- Job: close the rear of a milling spindle's body, where the shaft passes out to its belt pulley, and centre the belt case on the spindle.
- Datum is the body's rear face. The body has a 62.01 mm bore and four M5 threads on a 76 circle.
- Inside, a 52 mm shaft nut turns up to 5 mm from that face, and the shaft's 35 mm thread stands out of it, up to 3 mm from the face. The bearings ahead of it must stay free to slide as the shaft warms.
- Shaft: 32 mm through the cap, up to 4,000 rpm.
- Belt case: its wall lies on the body's rear face, 12 mm thick, with a 90 mm hole round the axis. Its own screws have clearance and don't locate it.
- The pulley starts 16 mm behind the face.
- Grease must stay in and belt dust out. No bearing thrust arrives here.
- Quantity: 300 a year.

One turned disc can centre itself, the case and the seal, because all three diameters are cut about the same axis. C45, blackened, is enough, as no thrust reaches it.

A 61.96 mm pilot goes 2 mm into the body's bore. It stops 3 mm short of the nut and 1 mm short of the shaft's thread, and never touches the bearings, which stay free to slide.

The flange is 89.95 mm across and fits the case's 90 mm hole. At 12 mm thick it ends level with the case wall, 4 mm before the pulley.

The M5 heads must not stand out towards the pulley, so they lie in seats 5.5 mm deep, with 6.5 mm of cap beneath.

At 4,000 rpm a rubbing seal would wear. The 32.5 mm bore leaves 0.25 mm round the shaft, and two grooves, 3 mm wide, interrupt the gap to catch grease.

CAD program (OpenSCAD, mm):

```openscad
// Rear cap.

$fn = 192;

REAR_BEARING = [35, 62, 14];
REAR_CAP_D = 90;
REAR_CAP_T = 12;
REAR_CIRCLE = 76;
NECK_D = 32;

spigot_r = (REAR_BEARING[1] - 0.04) / 2;
spigot_l = 2;
cap_r = (REAR_CAP_D - 0.05) / 2;
bore_r = (NECK_D + 0.5) / 2;
edge = 0.4;
rear_edge = 1;
eps = 0.01;

module profile() {
    difference() {
        polygon([
            // outside, from front to rear
            [spigot_r - edge, -spigot_l],
            [spigot_r, -spigot_l + edge],
            [spigot_r, 0],
            [cap_r - edge, 0],
            [cap_r, edge],
            [cap_r, REAR_CAP_T - rear_edge],
            [cap_r - rear_edge, REAR_CAP_T],
            // inside, from rear to front
            [bore_r + edge, REAR_CAP_T],
            [bore_r, REAR_CAP_T - edge],
            [bore_r, -spigot_l + edge],
            [bore_r + edge, -spigot_l]
        ]);

        // recesses
        for (z = [1, 6])
            translate([0, z])
                square([(NECK_D + 5) / 2, 3]);
    }
}

// A screw hole with a flat seat for the head, down from the rear face.
module screw_hole() {
    translate([0, 0, -eps])
        cylinder(d = 5.5, h = REAR_CAP_T + 2 * eps);
    translate([0, 0, REAR_CAP_T - 5.5])
        cylinder(d = 9.5, h = 5.5 + eps);
}

difference() {
    rotate_extrude()
        profile();

    for (a = [0 : 90 : 270])
        rotate([0, 0, a])
            translate([REAR_CIRCLE / 2, 0, 0])
                screw_hole();
}
```
